This part is the fixed axle of a gripper's pinion and also the lid of the pocket in which the pinion runs. Heights count from the pocket's floor: below it lies a 20 mm bore, 6 mm deep, with an M10x20 screw coming up through 4.5 mm of wall; the pinion with its flanged bushes (20 mm bore, 30 mm flanges) is 28 mm thick; and a 51 mm seat begins at 41.5 mm and ends at the housing's top face, at 49 mm. The pinion pushes sideways with up to 1,850 N, 14 mm above the floor, the shaft must be held from turning while its screw is tightened from below, and 600 are made a year.

One turned piece does both jobs: a 19.96 mm journal for the bushes and a 50.92 mm head that fills the seat flush with the top. Both are turned in one chucking, so the shaft stands square between its lower bore and its upper seat. C45 allows the journal to be induction hardened and ground for the dry bushes. Nickel plating protects the visible head.

The shaft is 55 mm long and stands on its tip. The head is 7 mm thick in a 7.5 mm seat, so it never touches the seat's floor and the height is set in one place only. A 30 mm shoulder, 28.5 mm above the pocket's floor, leaves the pinion 0.5 mm of end play.

Held at both ends, the journal bends with about 21 N m, or 27 MPa. A slot 2.5 mm wide takes a blade to hold the shaft, and the M10 thread is 18 mm deep.

CAD program (FreeCAD, mm):

```python
"""Pinion shaft. Fixed shaft along z from its tip; the slotted head closes the pinion's pocket."""

import math
import FreeCAD as App
import Part
from FreeCAD import Vector

FINE_EDGE = 0.3
LEAD_IN = 1
FIT = 0.04  # running and locating play, taken off the shaft
BODY_H = 70
CHANNEL_W = 28
SEAT_D = 51
PILOT_D, PILOT_DEPTH = 20, 6
RELIEF_W, RELIEF_DEPTH, CORNER_R = 2.5, 0.5, 0.6  # run-out for the grinding wheel, and the radius at a shoulder
PINION_W = 25
COLLAR_T = 1.5
END_PLAY = 0.5
HEAD_SLOT_W, HEAD_SLOT_DEPTH = 2.5, 2
HEAD_T, SHOULDER_D = 7, 30
SHAFT_L = BODY_H / 2 + CHANNEL_W / 2 + PILOT_DEPTH
JOURNAL_L = PILOT_DEPTH + PINION_W + 2 * COLLAR_T + END_PLAY
SHAFT_THREAD = dict(d=10, pitch=1.5, core=8.5, depth=18, drilled=21)


def mouth_d(thread):
    return thread["d"] + thread["pitch"] / 2


def tapped_hole(thread):
    """A blind tapped hole with a chamfered mouth, up along z from the origin."""
    r, mouth_r = thread["d"] / 2, mouth_d(thread) / 2
    hole = Part.makeCylinder(r, thread["depth"])
    mouth = Part.makeCone(mouth_r, r, mouth_r - r)
    core = Part.makeCylinder(thread["core"] / 2, thread["drilled"])
    return hole.multiFuse([mouth, core])


def half_section(points):
    """The half section of a turned piece, from (diameter, z) points; a third number rounds that square corner."""
    corners = [Vector(p[0] / 2, 0, p[1]) for p in points]
    edges = []
    first = last = corners[0]
    for i in range(1, len(points)):
        corner = corners[i]
        if len(points[i]) == 3:
            radius = points[i][2]
            back = (corners[i - 1] - corner).normalize()
            ahead = (corners[i + 1] - corner).normalize()
            start, end = corner + back * radius, corner + ahead * radius
            middle = corner + (back + ahead) * (radius * (1 - math.sqrt(0.5)))
            edges.append(Part.LineSegment(last, start).toShape())
            edges.append(Part.Arc(start, middle, end).toShape())
            last = end
        else:
            edges.append(Part.LineSegment(last, corner).toShape())
            last = corner
    edges.append(Part.LineSegment(last, first).toShape())
    return Part.Face(Part.Wire(edges))


journal, neck, head, under_head = PILOT_D - FIT, PILOT_D - 2 * RELIEF_DEPTH, SEAT_D - 2 * FIT, SHAFT_L - HEAD_T
shaft = half_section([
    (0, 0), (journal - 2 * LEAD_IN, 0), (journal, LEAD_IN), (journal, JOURNAL_L - RELIEF_W), (neck, JOURNAL_L - RELIEF_W + RELIEF_DEPTH),
    (neck, JOURNAL_L, CORNER_R), (SHOULDER_D, JOURNAL_L), (SHOULDER_D, under_head, CORNER_R), (head - 2 * LEAD_IN, under_head), (head, under_head + LEAD_IN),
    (head, SHAFT_L - FINE_EDGE), (head - 2 * FINE_EDGE, SHAFT_L), (0, SHAFT_L)]).revolve(Vector(0, 0, 0), Vector(0, 0, 1), 360)
slot = Part.makeBox(SEAT_D, HEAD_SLOT_W, HEAD_SLOT_DEPTH, Vector(-SEAT_D / 2, -HEAD_SLOT_W / 2, SHAFT_L - HEAD_SLOT_DEPTH))
shaft = shaft.cut(slot)
shaft = shaft.cut(tapped_hole(SHAFT_THREAD))

result = shaft
Part.show(result)
```
